A servo's control board lies only 0.5 mm from the back of its motor, and the metal can must not touch the copper or solder on it. We need something to keep them apart.

Dimensions are from the motor's axis. The can is 24.4 across. A rear bearing boss, 6.45 across, projects 1.2 and enters a 7.5 mm hole in the board. Two solder tabs, 2 wide and 0.4 thick, stand 18 apart with their flat sides facing the axis, and pass through the board. They are soldered after the part is in place, and solder mustn't creep along them to the can.

The motor bay is 27 wide. The case may reach 80 °C, and the motor is hotter. The supply is 9 V at most. 1,500 a year.

At 9 V any film or paper insulates; what matters is heat, thickness and the fit at the tabs. I use aramid paper, 0.25 thick, which takes half of the 0.5 gap and leaves the rest as slack. Polyester film would bear the motor's heat but not the soldering: it melts at about 255 °C, the iron is at some 350 °C, and the slots' edges lie against the tabs. They would shrink back and let solder by. Aramid paper doesn't melt, and bears the motor's heat too.

The disc is 25 across, so it overlaps the can's edge by 0.3 all round and still fits the bay. A 7.5 hole matches the board's and clears the bearing boss by 0.5.

The tab slots are rectangles of 2.2 x 0.5. That leaves only 0.05 on each flat side of a tab and 0.1 at each narrow edge, to stop solder from running through to the can. Slots of 2.6 with round ends would leave up to 0.3 at the narrow edges, where solder could get by. The slots also hold the disc in place, so it needs no glue.

Slots half a millimetre wide are too narrow for a steel-rule die. The disc is laser-cut instead, which needs no tool.

The part in CadQuery (millimetres):

```python
"""Motor insulator."""

import cadquery as cq

MOTOR_TABS = 18
BOARD_HOLE_D = 7.5  # clears the motor's rear bearing
INSULATOR_T = 0.25  # aramid paper, which doesn't melt when the tabs are soldered
DISC_D, DISC_SLOT_L, DISC_SLOT_W = 25, 2.2, 0.5  # between the motor's can and the board; its slots hug the tabs all round, to keep solder off the can

disc = (
    cq.Workplane("XY")
    .circle(DISC_D / 2)
    .circle(BOARD_HOLE_D / 2)
    .pushPoints([(-MOTOR_TABS / 2, 0), (MOTOR_TABS / 2, 0)])
    .rect(DISC_SLOT_W, DISC_SLOT_L)
    .extrude(INSULATOR_T)
)

result = disc
```
